On a rover's shoulder shaft, 11.99 mm in diameter, the boom sits in the middle and a ball bearing at each end. The space between them has to be held by a solid stop on each side.

From the boom's middle, its outer face is at 34 mm, where a steel bush of 16 mm outside diameter surrounds the shaft. The bearing's inner ring starts at 71 mm; it is 17.1 mm outside. A shim ring, 0.5 mm nominal and picked at assembly, goes next to the bearing. The part slides on from the shaft's end through a 17 mm bore, and the boom turns with it inside that bore.

Nuts at the shaft's ends clamp the whole stack with about 5 kN. Blown sand reaches this place. Two a year.

The gap is 71 - 34 = 37 mm. Less the 0.5 mm shim, the sleeve is 36.5 mm long; the shim takes up the scatter of the stack, so this length needs no special accuracy.

The bore is 12.1 mm, which slides over the shaft without play that matters. Outside I choose 15.5 mm. That leaves 0.75 mm all round in the 17 mm bore, and the end faces stay within both the steel bush and the bearing's inner ring.

After the 0.5 mm chamfers, each end bears on about 50 mm², so 5 kN gives 100 MPa. 303 stainless carries that at less than half its yield and doesn't rust in the sand. It is a plain piece turned from bar.

CAD program (CadQuery, mm):

```python
"""Shoulder sleeve. z runs outward from the boom's outer face, 34 mm from the boom's middle."""

import cadquery as cq

EDGE = 0.5  # lead-in on turned edges

FOOT_W = 71
CHEEK_T = 6
BEAM = 25
BEAM_IN = FOOT_W / 2 + CHEEK_T
BEAM_OUT = BEAM_IN + BEAM
BOX_SEAT = 4.5
BOOM_GAP = 28
BOOM_RAIL_W = 20
BOOM_HALF = BOOM_GAP / 2 + BOOM_RAIL_W
SHIM_T = 0.5
DISTANCE_L = BEAM_OUT + BOX_SEAT - BOOM_HALF - SHIM_T
DISTANCE_OUT, DISTANCE_BORE = 15.5, 12.1

sleeve = (
    cq.Workplane("XY")
    .circle(DISTANCE_OUT / 2)
    .extrude(DISTANCE_L)
    .faces("|Z")
    .edges()
    .chamfer(EDGE)
    .faces(">Z")
    .workplane()
    .hole(DISTANCE_BORE)
)

result = sleeve
```
